In a small outrunner motor this piece carries the rotating cap and the propeller. Heights in mm from the motor's mounting face.

- Two bearings, 3 mm bore, at 0 to 3 and 7.5 to 10.5. No force may pass through their balls during assembly, and the rotor must pull out for service.
- On the upper bearing lie a 0.2 mm shim and an O-ring that must be squeezed to 0.85 mm.
- An M2 × 4 screw with a 0.4 mm washer holds the shaft down against the lower bearing.
- The aluminium cap has a 5.00 mm bore from 12.8 to 15. It must sit square and never pull off.
- The propeller, 5.02 mm bore, fills 15 to 21. An M5 nut, 3.4 mm high, clamps it; the user must be able to stop the shaft turning.
- 8.5 N upward pull, 5 N sideways at height 18, up to 24,000 rpm, outdoors.
- 2,000 a year.

The journal must run true and slide by hand, so it is ground to 2.99 mm, after turning and hardening. Stainless 420 hardens and stands outdoor air. The side load gives 5 × 9 = 45 N mm at the upper bearing, about 17 MPa in the solid section.

A 6.5 mm flange starts at 11.55, which leaves the O-ring its 0.85 mm. The cap is pressed on a 5.03 mm seat above it. That grip is short, so the nut clamps the cap against the flange, which keeps it square and stops it from being drawn through.

Above the cap, a 5 mm seat centres the propeller. A 3.9 mm neck gives the M5 thread a run-out inside the hub. The shaft ends at 24.8, just past the nut, with a 2.5 mm hexagon socket 1.8 mm deep to hold it. The lower end has an M2 thread 4.4 mm deep.

The part in build123d (millimetres):

```python
"""Shaft. Journal for both bearings, flange and press seat for the cap, 5 mm propeller seat with M5."""

import math
from build123d import *

M2_CORE = 1.6
DRILL_POINT = 118
TUBE_TOP = 10.5
BEARING_BORE = 3
STATOR_H = 8
STATOR_Z = 4.8
BELL_TOP = 15
RING_TOP = STATOR_Z + STATOR_H
CAP_HUB_Z = RING_TOP
SHIM_T = 0.2
ORING_GAP = 0.85
FLANGE_Z = TUBE_TOP + SHIM_T + ORING_GAP
JOURNAL_D = BEARING_BORE - 0.01  # ground; it slides through both bearings by hand, so that no force passes their balls
FLANGE_D, SEAT_D, PROP_SHAFT_D, SHAFT_TOP = 6.5, 5.03, 5, 24.8
SHAFT_RELIEF, SHAFT_KEY, SHAFT_KEY_DEPTH, SHAFT_PILOT = (3.9, 18.8, 20.4), 2.5, 1.8, (2.55, 2.3)  # a key holds the shaft against the spanner
END_THREAD, END_DRILL = 4.4, 5.6  # M2 for the end screw, which is set with threadlocker
CHAMFER = 0.2


def point_depth(d):
    return d / 2 / math.tan(math.radians(DRILL_POINT / 2))


def half_section(points):
    """A half section (radius, height) to revolve about z."""
    with BuildSketch(Plane.XZ) as s:
        Polygon(*points, align=None)
    return s.sketch


c, journal, seat, r = CHAMFER, JOURNAL_D / 2, SEAT_D / 2, PROP_SHAFT_D / 2
neck, neck_from, neck_to = SHAFT_RELIEF
pilot, pilot_z = SHAFT_PILOT[0] / 2, SHAFT_TOP - SHAFT_PILOT[1]
outline = half_section([
    (1, 0), (journal - c, 0), (journal, c), (journal, FLANGE_Z), (FLANGE_D / 2, FLANGE_Z), (FLANGE_D / 2, CAP_HUB_Z), (seat, CAP_HUB_Z),
    (seat, BELL_TOP - c), (r, BELL_TOP), (r, neck_from), (neck / 2, neck_from), (neck / 2, neck_to), (r, neck_to), (r, SHAFT_TOP - 2 * c),
    (r - 2 * c, SHAFT_TOP), (pilot, SHAFT_TOP), (pilot, pilot_z), (0, pilot_z - point_depth(2 * pilot)),
    (0, END_DRILL + point_depth(M2_CORE)), (M2_CORE / 2, END_DRILL), (M2_CORE / 2, END_THREAD), (1, END_THREAD)])
with BuildPart() as p:
    revolve(outline, Axis.Z)
    with BuildSketch(Plane.XY.offset(SHAFT_TOP)):
        RegularPolygon(SHAFT_KEY / 2, 6, major_radius=False)
    extrude(amount=-SHAFT_KEY_DEPTH, mode=Mode.SUBTRACT)

result = p.part
```
